The spindle of a small friction wheel stands upright in two 684 bearings (4 x 9 x 4 mm) and ends above the upper one in an M3 thread, which reaches 6 mm over the bearing's top face. What is wanted closes this end, so that the wheel cannot drop out, and gives the operator something to turn the wheel with or to draw it off the lens.

It turns with the spindle at 20 rpm, so it must touch only the bearing's inner ring, 5.6 mm across; the outer ring starts at 5.7 mm. An optical head passes close by, so it may be no more than 11 mm across and 25 mm high. Finger loads only. 60 a year.

One turned piece can be both nut and grip. It is made from 6061 bar in steps and tapped from below; the loads are only those of fingers.

The lowest step is a nose 5.4 mm across and 2 high. It stays within the inner ring, and with its chamfer it bears on the ring from 4 to 4.8 mm of diameter. The wider steps begin 2 mm higher, clear of the outer ring that stands still.

Above it the knob widens to 8 mm, then to 10 mm for the top 7 mm, where the fingers hold it. That keeps within the 11 mm allowed beside the head. At 15 mm overall it is tall enough to grip over the arm.

The M3 thread is 7 mm deep for 6 mm of spindle, so the nose meets the bearing before the thread bottoms. Turned anticlockwise from above, the grip would unscrew itself from the spindle, so the knob is fitted with a drop of medium-strength threadlocker on the M3 thread, kept out of the bearing.

CAD program (CadQuery, mm):

```python
"""Spindle knob."""

from math import radians, tan
import cadquery as cq

PITCH = {2: 0.4, 2.5: 0.45, 3: 0.5, 4: 0.7, 5: 0.8, 6: 1, 8: 1.25}
LEAD_IN = 0.3
SPINDLE_KNOB = 10


def tapped(m, depth):
    """A blind thread, drilled three pitches deeper."""
    d = round(m - PITCH[m] + 0.01, 1)
    drilled = depth + 3 * PITCH[m]
    tip = drilled + d / 2 / tan(radians(59))
    return (
        cq.Workplane("XZ")
        .polyline([(0, 0), (m / 2, 0), (m / 2, depth), (d / 2, depth), (d / 2, drilled), (0, tip)])
        .close()
        .revolve(360, (0, 0), (0, 1))
    )


neck = cq.Workplane("XY").circle(5.4 / 2).extrude(2).edges("<Z").chamfer(LEAD_IN)
collar = cq.Workplane("XY", origin=(0, 0, 2)).circle(8 / 2).extrude(8 - 2).edges("<Z").chamfer(LEAD_IN)
knob = (
    cq.Workplane("XY", origin=(0, 0, 8))
    .circle(SPINDLE_KNOB / 2)
    .extrude(15 - 8)
    .edges("<Z or >Z")
    .chamfer(LEAD_IN)
)

result = neck.union(collar).union(knob).cut(tapped(3, 7))
```
